Two folding propeller blades are carried by this part, which sits on the flat top of a drone's motor, 42 mm across, that may be tapped M4 where it suits. A shaft head of 15.9 mm diameter stands up 3 mm in the centre; the blades turn on M6 bolts 32 mm to either side of it, tied together at their upper ends by a strap, and each blade has a root 40 mm wide that starts 1.6 mm above this part. At full speed each blade pulls outward with about 3.6 kN, lift is 260 N and torque 10.5 N·m; the blades must stop when folded 90° either way, in rain and spray, and 3,600 hubs are needed a year.

The pull of the blades runs in one plane, so a flat plate suits it: 6061-T6, 8 mm thick, laser-cut, then bored, drilled and tapped.

The arms are 26 mm wide and the M6 threads use the full 8 mm. The net section is 20 x 8 = 160 mm² both beside a bolt and beside the centre bore, so the pull puts at most 3,600 / 160 = 23 MPa of tension into the plate, and the strap keeps the bolts from tilting. A 16 mm bore fits over the shaft head and centres the hub, which a balanced propeller needs. A laser's cut through 8 mm can stray by 0.1 mm, which is all the play there is on the head, so the laser leaves this hole at 15 mm and it is bored to 16 H7 in the same clamping as the M6 holes.

Four M4 screws hold it down at (±8.5, ±11), and the middle is widened to 34 x 36 mm for them. Their place also sets the blade stops. A folded root's side lies 32 - 20 = 12 mm from the centre, and a 7 mm screw head reaches 8.5 + 3.5 = 12 mm. The heads stand 4 mm high, enough to catch roots that start at 1.6 mm, so no separate stop is needed.

The model, in CadQuery:

```python
"""Blade hub."""

import cadquery as cq

HUB_T = 8
PIVOT_X = 32
ROOT_R = 20
HUB_SCREWS = [(x * (PIVOT_X - ROOT_R - 3.5), y) for x in (-1, 1) for y in (-11, 11)]  # their heads stop the blades

SHAFT_HEAD = (16, 3)  # it is the blade hub's pilot too

root = cq.Workplane("XY").rect(34, 36).extrude(HUB_T).edges("|Z").fillet(5)

hub = (
    cq.Workplane("XY")
    .slot2D(2 * PIVOT_X + 26, 26)
    .extrude(HUB_T)
    .union(root)
    .faces(">Z")
    .workplane(origin=(0, 0, HUB_T))
    .hole(SHAFT_HEAD[0])
    .pushPoints([(way * PIVOT_X, 0) for way in (-1, 1)])
    .hole(6)
    .pushPoints(HUB_SCREWS)
    .hole(4.5)
)

result = hub
```
